An 826 kg electrical cabinet is lifted by crane at its four top corners. Each corner of its welded frame needs a piece that joins the tubes and takes the lifting eye.

- Below: a post of 38.1 mm square steel tube with a 2.1 mm wall. Its top end is the datum.
- Beside: two rails of the same tube meet the piece at right angles, from 0 to 38.1 mm high.
- Above: the roof, a 1.52 mm sheet with its underside at 39.6 mm. It rests on nut heads along the rails and has a 17.5 mm hole over the post's axis.
- Eye bolt: M16 to DIN 580, with a 27 mm shank, screwed in through the roof.
- Load: two opposite corners may carry everything, 826 x 9.81 / 2 = 4.1 kN upright at each, with slings at up to 45 degrees.
- Quantity: 1,200 a year.

The post's 2.1 mm wall would hold about one turn of an M16 thread, so the lifting eye needs solid metal. A length of 38.1 mm square bar gives it, and its sides lie flush with post and rails for welding. It is S235, which welds readily to the tubes.

The block is sawn 39.6 mm long, 1.5 mm more than the rails are high. Its top then meets the roof at the level of the nut heads, and the eye bolt clamps the sheet flat on steel. At 38.1 mm the bolt would pull the sheet down into a dent.

The M16 thread runs right through on the block's axis, so the tap has no bottom to meet. With the roof in between, about 25 mm of the eye bolt's shank engages, 1.6 times its diameter. Sawing, one hole and one thread are all the machining there is.

The model, in CadQuery:

```python
"""Corner block."""

import cadquery as cq

TUBE = 38.1
LIFT_THREAD = 16
NUT_HEAD = 1.5

CORNER_H = TUBE + NUT_HEAD

result = (
    cq.Workplane("XY")
    .rect(TUBE, TUBE)
    .circle(LIFT_THREAD / 2)
    .extrude(CORNER_H)
)
```
